A fan's rotor turns on this part at about 14,700 rpm for five years. Distances are from its end in the plastic hub.

- Hub: plastic surrounds the first 4.9 and must neither slip nor pull off.
- Two ball bearings, bore 3, 3 wide, at 7.4 and 20.6. A spring must be able to slide the nearer inner ring along the shaft, and both go on from the far end.
- Retaining clip: DIN 6799 size 1.9, 0.5 thick, bearing on the second ring's outer face at 23.6.
- Axial load on hub and clip: 2.5 N from the spring and 0.3 N from the air.
- A label closes the housing at 26. The rotor can move 0.3 toward it, and the shaft must not touch it.
- 500,000 a year.

An inner ring that must be free to slide for years needs a hard, smooth surface that won't rust, so the shaft is stainless 420, hardened and ground to 2.99. That leaves 0.01 in the 3 mm bores.

The hub end is 3.6 across for 3.5 and knurled, and a short cone brings it down to the running size inside the plastic. This thicker end can't pull out through the hub. Because it is thicker than the rest, the blank is headed from wire; turning the whole length down from thicker bar would waste metal.

The clip's groove is 1.9 across and 0.55 wide. It starts just inside the bearing's face, so the 0.5 clip can lie flat against the ring. A land of 1.0 beyond the clip backs it up.

The total is 25.1, which leaves 0.6 to the label with the rotor pushed in. Both ends have 0.2 chamfers.

The part in CadQuery (millimetres):

```python
"""Shaft. Origin at the knurled end."""

import cadquery as cq

HEIGHT = 28
WELL_DEEP = 2.4
BEARING_BORE = 3
SHAFT_D, SHAFT_CHAMFER = BEARING_BORE - 0.01, 0.2  # f6: the spring can slide the inner ring
KNURL_D, KNURL_L, KNURL_CONE = 3.6, 3.5, 0.6
CLIP_GROOVE_D = 1.9
CLIP_GROOVE_W = 0.55
CLIP_T = 0.5
CLIP_LAND = 1
NOSE_Z = 1
SHAFT_COVER = 1
TUBE_TOP = HEIGHT - WELL_DEEP
SHAFT_Z = NOSE_Z + SHAFT_COVER
CLIP_AT = TUBE_TOP - SHAFT_Z
SHAFT_L = CLIP_AT + CLIP_T + CLIP_LAND


shaft = (
    cq.Workplane("XZ")
    .polyline([
        (0, 0),
        (KNURL_D / 2, 0),
        (KNURL_D / 2, KNURL_L),
        (SHAFT_D / 2, KNURL_L + KNURL_CONE),
        (SHAFT_D / 2, SHAFT_L),
        (0, SHAFT_L),
    ])
    .close()
    .revolve(360, (0, 0), (0, 1))
    .faces("<Z or >Z")
    .edges()
    .chamfer(SHAFT_CHAMFER)
)

clip_groove = (
    cq.Workplane("XY", origin=(0, 0, CLIP_AT + CLIP_T - CLIP_GROOVE_W))
    .circle(BEARING_BORE / 2)
    .circle(CLIP_GROOVE_D / 2)
    .extrude(CLIP_GROOVE_W)
)

result = shaft.cut(clip_groove)
```
